- Guides the pin of a joint brake and stops its fall.
- Pin, in hardened steel: stem Ø2.88, 7 long, its end chamfered 0.3 mm, under a Ø7 collar 2 thick, with a 0.5 mm radius where they meet. Stroke 2.5 mm.
- Datum: the top of an aluminium plate, 5.5 mm thick here, with a reamed 5 mm hole whose edge is countersunk. The motor's winding lies close under the plate.
- With the pin down, the collar's underside must rest 3.5 mm above the datum.
- A wheel then pushes the collar sideways with 60 N, about 4.8 mm above the datum.
- Turning parts come within 4.5 mm of the pin's axis; from 4 mm above the datum up, the wheel comes closer still.
- The part must not work loose, and the pin must slide without oil. 6,000 a year.

A hardened pin wants a softer guide that runs dry, so the sleeve is turned from phosphor bronze. Aluminium of the plate alone would wear at the edge under the sideways push.

The 3 mm bore runs through shank and head, 8.5 mm in all. Its upper edge is chamfered 0.5 mm, to clear the radius under the collar. With the pin down, this chamfer and the stem's own leave 6.2 mm of the 7 mm stem guided, and 60 N over 2.88 × 6.2 mm gives a mean of 3.4 MPa. The edges carry more, because the push comes from above. Lifted, 4.5 mm of stem stays in the bore.

The head is 3.5 mm high, which sets the collar's resting height, and Ø7 like the collar. That leaves 1 mm to the turning parts.

The shank is 5 mm long, so it ends inside the plate. At Ø5.025 it is pressed in up to 0.025 mm tight and needs no other fixing. Shank and bore are cut in one chucking, so the pin stands true.

The part in build123d (millimetres):

```python
"""Pin sleeve."""

from build123d import *

PRESS = 0.025  # pressed sleeves, h6 in H7
LEAD = 0.5  # lead-in chamfer
EDGE = 0.3  # lead-in on small and thin pieces
SLEEVE_D, SLEEVE_L, SLEEVE_HEAD = 5, 5, 3.5
PIN_STEM_D = 3
PIN_COLLAR_D = 7


def half_section(*corners):
    """The half section of a round piece from corners (diameter, z). A third number is a chamfer, or, if negative, a radius."""
    with BuildSketch(Plane.XZ) as section:
        with BuildLine():
            Polyline(*[(c[0] / 2, c[1]) for c in corners], close=True)
        make_face()
        for d, z, size in (c for c in corners if len(c) == 3):
            corner = section.vertices().sort_by_distance((d / 2, z, 0))[0]
            chamfer(corner, size) if size > 0 else fillet(corner, -size)
    return section.sketch


with BuildPart() as sleeve:
    revolve(half_section((PIN_STEM_D, -SLEEVE_L), (SLEEVE_D + PRESS, -SLEEVE_L, EDGE), (SLEEVE_D + PRESS, 0), (PIN_COLLAR_D, 0),
                         (PIN_COLLAR_D, SLEEVE_HEAD, EDGE), (PIN_STEM_D, SLEEVE_HEAD, LEAD)), Axis.Z)

result = sleeve.part
```
